A spray drone's propeller has two folding blades held between a pair of these plates, one above and one below. From the shaft's axis, a plate is centred by a 15 mm pilot and held by four M4 screws on a 26 mm circle, at 45° to the line of the blades; each blade turns 34 mm from the axis on a bolt whose shoulder, 6 mm across and 15 mm long, starts at the upper plate's top, between friction washers 26 mm across that bear on the plates, 10 mm apart. At 3,300 rpm each blade pulls outward with up to 2.1 kN, shared by the pair, in rain and pesticide. With twelve on each drone, we need 120,000 a year.

120,000 flat plates a year call for a progressive die. The plate is 3.04 mm 6061-T6 sheet, pierced and blanked, then tumbled and anodised against the spray. Only the two pivot holes are reamed, to 6.1 mm, because they set where the blades turn.

Each plate takes about 1.05 kN from a blade. Across the pivot hole some 21 mm of width remains: 1,050/(21 × 3.04) = 16 MPa. The bolt's shoulder reaches only 1.96 mm into the lower plate: 1,050/(6 × 1.96) = 89 MPa.

The washers set the outline more than strength does. The plate is about 27 mm wide at the pivots and ends 46 mm from the axis, which backs nearly the whole washer. It widens toward the middle, where the pilot and four screw holes take metal away. The 15.1 mm centre hole locates the propeller; the screws have 4.3 mm holes and only clamp. The plate is symmetrical, so one part serves above and below.

CAD program (CadQuery, mm):

```python
"""Blade clamp."""

import cadquery as cq

PROP_PCD = 26
PILOT_D = 15
PIVOT_R = 34
PIVOT_D = 6
PLATE_T = 3.04


def clamp_corners():
    """x, y and corner radius round a blade clamp plate."""
    return [(0, 21, 30), (-46, 11, 10), (-46, -11, 10), (0, -21, 30), (46, -11, 10), (46, 11, 10)]


plate = (
    cq.Workplane("XY")
    .polyline([(x, y) for x, y, _ in clamp_corners()])
    .close()
    .extrude(PLATE_T)
)
for x, y, radius in clamp_corners():
    corner = cq.selectors.NearestToPointSelector((x, y, PLATE_T / 2))
    plate = plate.edges(corner).fillet(radius)

result = (
    plate.faces(">Z")
    .workplane(origin=(0, 0, PLATE_T))
    .hole(PILOT_D + 0.1)
    .polarArray(PROP_PCD / 2, 45, 360, 4)
    .hole(4.3)
    .pushPoints([(PIVOT_R, 0), (-PIVOT_R, 0)])
    .hole(PIVOT_D + 0.1)
)
```
